A film roller is braked by a friction lining that turns with it and rubs on a fixed face. Design that face.

Datum: the roller's vertical axis, on the top of the carriage's head.
- Head: 6 mm steel, painted, ending 62 behind the axis. Three M5 threads lie at a radius of 50, 120 degrees apart. Three countersunk screws at a radius of 28 hold the bearing below.
- Roller's stem: 16 across, turning.
- Lining: 84 outside, 32 inside, pressed down with up to 313 N.
- Heat: about 63 W while film is drawn at full pull and full speed. It should go into the head.
- A worn face must be replaceable without taking the bearing apart.
- Quantity: 200 a year.

The lining can't run on the head itself: it would rub on paint and across the three sunk screws at 28 mm radius. A separate plate covers them, and can be changed while the bearing stays in place.

It is a flat disc of 6 mm S235, laser-cut. Steel suits the lining, whose pressure is only 313 / 4,740 mm² = 0.07 N/mm². The plate lies on the head over some 10,000 mm², about twice the lining's area, so the heat spreads before it passes down.

The diameter of 116 mm follows from the fixing screws. Their heads, 9.5 mm across at a radius of 50, stay 3 mm outside the lining and 3 mm inside the rim. The plate also ends 4 mm short of the head's back edge. The bore of 20 mm leaves the stem 2 mm all round.

Zinc plating keeps off rust; in the lining's track it will wear away, which I accept.

The model, in OpenSCAD:

```openscad
// Brake plate. The film brake's rubbing face.

$fn = 96;

eps = 0.01;

clear_5 = 5.5;
stem_d = 16;

// leads the heat into the carriage
brake_plate_d = 116;
brake_plate_t = 6;
brake_plate_screws = [for (k = [0 : 2]) polar(50, 270 + 120 * k)];

function polar(radius, angle, about = [0, 0]) =
    about + radius * [cos(angle), sin(angle)];

module drill(z, spots, d, depth) {
    for (spot = spots)
        translate([spot[0], spot[1], z - depth - eps])
            cylinder(d = d, h = depth + 2 * eps);
}

difference() {
    cylinder(d = brake_plate_d, h = brake_plate_t, $fn = 192);
    drill(brake_plate_t, [[0, 0]], stem_d + 4, brake_plate_t);
    drill(brake_plate_t, brake_plate_screws, clear_5, brake_plate_t);
}
```
